A grab's tine swings 67 degrees on a fixed, hardened 59.9 mm pin, out and back once a minute in dust and rain, and needs a bearing at each end of its welded hub. The hub is bored 72 mm and is 105 mm outside; its end face is 5 mm from a fixed steel bracket, against which the tine also leans sideways, and grease comes from the space between the two bearings. Each bearing takes up to 65 kN across the pin and must be replaceable in a yard workshop, with 560 needed a year.

Slow swinging under high load with grease suits phosphor bronze, which also spares the pin. The bush is turned from cast tube, with seat and bore in one chucking so that they run true.

It reaches 45 mm into the hub. Without its chamfers and grease groove, 42 mm of the bore carry load: 65,000 / (60 × 42) = 26 MPa. The bore is 60 mm, which gives 0.1 mm of play.

A collar, 95 mm across and 4 mm thick, takes the sideways thrust and leaves 1 mm to the bracket. Near the middle of the bore a groove, 5 mm wide and 1.5 mm deep, stores grease that works its way outward. The seat is 71.95 mm, so the bush slides in by hand and is held with retaining adhesive, without a press.

The model, in FreeCAD:

```python
"""Hinge bush."""

import FreeCAD as App
import Part
from FreeCAD import Vector

HUB_SEAT = 72
BUSH_L, BUSH_COLLAR_D, BUSH_COLLAR_T, GLUE_GAP = 45, 95, 4, 0.05
GREASE_GROOVE_W, GREASE_GROOVE_H = 5, 1.5
HINGE_PIN = dict(d=60)
EDGE = 1                                    # lead-in chamfers


def section(*points):
    """Half the section of a round piece, from (diameter, z) corners, to revolve about Z."""
    corners = [Vector(d / 2, 0, z) for d, z in points]
    return Part.Face(Part.makePolygon(corners + corners[:1]))


def groove(d0, d1, z, width):
    return section((d0, z), (d1, z), (d1, z + width), (d0, z + width))


d, bore = HUB_SEAT - GLUE_GAP, HINGE_PIN["d"]
bush = section((bore + 2 * EDGE, -BUSH_COLLAR_T), (BUSH_COLLAR_D, -BUSH_COLLAR_T), (BUSH_COLLAR_D, 0), (d, 0), (d, BUSH_L - EDGE),
               (d - 2 * EDGE, BUSH_L), (bore + 2 * EDGE, BUSH_L), (bore, BUSH_L - EDGE), (bore, EDGE - BUSH_COLLAR_T))
bush = bush.revolve(Vector(0, 0, 0), Vector(0, 0, 1), 360)
grease = groove(bore, bore + 2 * GREASE_GROOVE_H, (BUSH_L - GREASE_GROOVE_W) / 2, GREASE_GROOVE_W)
bush = bush.cut(grease.revolve(Vector(0, 0, 0), Vector(0, 0, 1), 360))

result = bush
Part.show(result)
```
